- Seals the top or bottom edge of an oven's mouth against the shut door.
- It is pushed onto a steel lip 0.8 mm thick that stands 6 mm out from the door frame. The lip's inner face is 460 mm long.
- At both corners it meets a similar strip, 350 mm long, at a right angle; the joint must be tight.
- The shut door's flat steel face lies 14.2 mm in front of the frame.
- The latch is worked by hand, so keep the push on the door under 0.15 N per mm of length.
- The door may sit up to 2 mm further out at one corner and must still seal.
- Hot air to 300 °C, steam and fat. Cooks will pull it off to clean it.
- 4,000 a year.

At this heat the choice is silicone, in a heat-stabilised grade. The section is constant, so it is extruded, cut at 45° at both ends and bonded to its neighbours.

The seal has to be soft over a long stroke, so it is a hollow bulb, 10 mm across with a 1.0 mm wall. The whole profile stands 16.7 mm high, which gives 2.5 mm of squeeze at 14.2 and still 0.5 where the door sits 2 mm out. As a free thin ring in rubber of 2.5 MPa, a bulb with a 1.3 mm wall would push back with about 0.09 N/mm. But a long strip cannot spread along its length, which makes it a third stiffer, and the 4 mm foot holds the ring's underside, which makes it about 1.8 times stiffer again. That gives about 0.22 N/mm, half as much again as the limit. The 1.0 mm wall gives about 0.09 by the same sum; this wants measuring.

The foot is 4 mm wide with a slot 0.8 x 6 mm for the lip. Four small ridges reach 0.25 mm into the slot and grip the steel, so the strip pulls off by hand and needs no glue.

Without a vent, the bonded corners would shut air into the bulb. From 20 to 300 °C that air would nearly double its pressure if the bulb kept its size; 0.1 MPa on a contact 3 mm wide adds 0.3 N/mm, twice the limit. So a 2 mm hole goes through the bulb's wall at mid-length, on the side away from the oven's mouth. The 350 mm strips need the same 1.0 mm wall, which is asked of their designer; the bonds must leave the bores open, so that their air reaches this hole too.

Long running near 300 °C will harden it; it is a wearing part.

The part in FreeCAD (millimetres):

```python
"""Long gasket."""

import FreeCAD as App
import Part
from FreeCAD import Vector

THIN = 0.8
CHAMBER_W = 460
LIP = 6
GASKET_H, GASKET_BULB, GASKET_WALL = 16.7, 10, 1.0  # the shut door squeezes it by 2.5
GASKET_VENT = 2


def gasket_strip(length):  # hollow bulb on a barbed foot that grips the chamber's lip
    middle = THIN / 2
    foot = Part.makeBox(2 * length, 4, GASKET_H / 2, Vector(-length, middle - 2, 0))
    slot = Part.makeBox(2 * length, THIN, LIP, Vector(-length, middle - THIN / 2, 0))
    barbs = []
    for y in (middle - (THIN + 0.4) / 2, middle + (THIN + 0.4) / 2):
        for z in (LIP / 2 - 2.5 / 2, LIP / 2 + 2.5 / 2):
            corners = [
                Vector(-length, y + 0.45, z),
                Vector(-length, y, z + 0.45),
                Vector(-length, y - 0.45, z),
                Vector(-length, y, z - 0.45),
            ]
            barb = Part.Face(Part.makePolygon(corners + corners[:1]))
            barbs.append(barb.extrude(Vector(2 * length, 0, 0)))
    # drawn towards -X, so that the seams lie at the bottom of the bulb
    bulb = Vector(length, middle, GASKET_H - GASKET_BULB / 2)
    along = Vector(-1, 0, 0)
    outside = Part.makeCylinder(GASKET_BULB / 2, 2 * length, bulb, along)
    inside = Part.makeCylinder(GASKET_BULB / 2 - GASKET_WALL, 2 * length, bulb, along)
    return foot.cut(slot).multiFuse(barbs + [outside]).cut(inside)


length = CHAMBER_W

# plan of the strip, with its ends mitred at 45 degrees
reach = GASKET_BULB
corners = [
    Vector(-length / 2 + reach, -reach, -2 * GASKET_H),
    Vector(length / 2 - reach, -reach, -2 * GASKET_H),
    Vector(length / 2 + reach, reach, -2 * GASKET_H),
    Vector(-length / 2 - reach, reach, -2 * GASKET_H),
]
plan = Part.Face(Part.makePolygon(corners + corners[:1])).extrude(Vector(0, 0, 4 * GASKET_H))

# lets the bulb's air out, on the side away from the oven's mouth
vent = Part.makeCylinder(
    GASKET_VENT / 2,
    GASKET_BULB,
    Vector(0, THIN / 2, GASKET_H - GASKET_BULB / 2),
    Vector(0, 1, 0),
)

result = gasket_strip(length).common(plan).cut(vent).removeSplitter()
Part.show(result)
```
